Round the fixed pedestal of a robot's first joint, a greased cable bundle 17.8 mm thick rolls and slides as the arm turns ±170°, and the painted casting would chafe it. Provide a lining for the pedestal, which is 140 mm in diameter and clear for 97 mm above the trough's floor, where an overhanging flange begins. At the rear a cable clip's boss, 16 mm wide and 35 mm high from the floor, must stay uncovered; the lining goes in from above before the drive is fitted, should take little of the trough's width, and is needed 5,000 times a year.

A sliding surface is all that is asked, so a smooth sheet does it. PET, 1 mm thick, is cut flat with a steel-rule die, rolled round the pedestal and held by its adhesive backing.

It stands 96 mm high, 1 mm short of the flange. The strip covers 358° and is about 441 mm long; the 2° left open lets it close round the casting without its ends overlapping into a ridge.

That joint is placed at the rear, above the clip's boss. Below it the strip is cut back by 8° to each side up to a height of 37 mm, which clears the boss by 2 mm on top and about as much at the sides.

With 0.1 mm for adhesive, the inside radius is 70.1 mm.

The model, in build123d:

```python
"""Inner trough liner."""

from build123d import *

TROUGH_D = (140, 193)
LINER_T, LINER_GLUE, LINER_ARC = 1, 0.1, 358
INNER_LINER = (TROUGH_D[0] / 2 + LINER_GLUE, 96, 8, 37)


def wall_liner(r, height, half_gap, gap_h):
    """Its ends stay 2 degrees apart at the rear, above the gap. The rear, the middle of both, is drawn at -1 degree from +X; z = 0 is the trough's floor."""
    with BuildPart() as part:
        for low, start in ((gap_h, 0), (0, half_gap - 180 + LINER_ARC / 2)):
            with BuildSketch(Plane.XZ.rotated((0, 0, start))):
                with Locations((r, low)):
                    Rectangle(LINER_T, height - low, align=Align.MIN)
            revolve(axis=Axis.Z, revolution_arc=LINER_ARC - 2 * start)
    return part.part


result = wall_liner(*INNER_LINER)
```
